A bracket on a robot's lower arm carries a coil of water tube out to the side. This part is its foot on the arm.

The arm offers four flat pads, 20 mm across, with M8 threads. Two lie 44 mm left and right of the middle line at height 0, and two more at height 100. The bracket's 10 mm aluminium bridge plate, 108 mm wide, lies across the top with its underside at height 124; it must become one piece with the foot. A 31 mm cable conduit climbs the middle line from below, through the foot's own plane, and sinks into the arm toward the upper pads. It must stay removable sideways.

The bracket and coil weigh about 4.5 kg, centred some 150 mm out from the pads. Allow three times their weight when the arm accelerates. Wet surroundings. We need 300 a year.

The load is 3 × 4.5 × 9.81 × 0.15 = 20 N m, bending the foot out of its plane. A 10 mm plate, 108 mm wide, sees 20,000 / 1,800 = 11 MPa. A flat plate is enough, and the thickness matches the bridge for welding.

I choose aluminium 5052. It welds well to the bridge and stands water without paint. The blank is laser-cut, so it needs no tool at this volume. The four 9 mm screw holes are drilled, and tumbling breaks the edges.

The conduit decides the outline. A 50 mm slot, open at the bottom and round at its end, runs up to height 82. It leaves two legs 29 mm wide, one over each lower pad. With the legs alone bending, stress is still only about 21 MPa. Because the slot is open, the foot can be lifted off without unthreading the conduit.

The top edge is straight and full width, for the weld.

CAD program (OpenSCAD, mm):

```openscad
/*
Inner leg, built lying flat: X runs up the arm, with the lower pads (height 0) at X = 218.
Y runs across from the middle line, and Z outward from the pads' faces.
*/

$fn = 96;
eps = 0.01;

CLEARANCE = 9;  // M8

PLATE_STOCK = 10;
BRIDGE_TOP = 352;
LEG_HALF = 54;

leg_end = 203;
leg_top = BRIDGE_TOP - PLATE_STOCK;
corner = 3;
slot_half = 25;
slot_end = 300;
slot_centre = slot_end - slot_half;

module leg() {
    hull() {
        for (y = [slot_half + corner, LEG_HALF - corner])
            translate([leg_end + corner, y])
                circle(r = corner);
        translate([slot_centre, slot_half])
            square([leg_top - slot_centre, LEG_HALF - slot_half]);
    }
}

module outline() {
    difference() {
        union() {
            leg();
            mirror([0, 1]) leg();
            translate([slot_centre, -LEG_HALF])
                square([leg_top - slot_centre, 2 * LEG_HALF]);
        }
        translate([slot_centre, 0])
            circle(r = slot_half);
    }
}

module clearance_holes() {
    for (x = [218, 318], y = [-44, 44])
        translate([x, y, -eps])
            cylinder(d = CLEARANCE, h = PLATE_STOCK + 2 * eps);
}

difference() {
    linear_extrude(height = PLATE_STOCK)
        outline();
    clearance_holes();
}
```
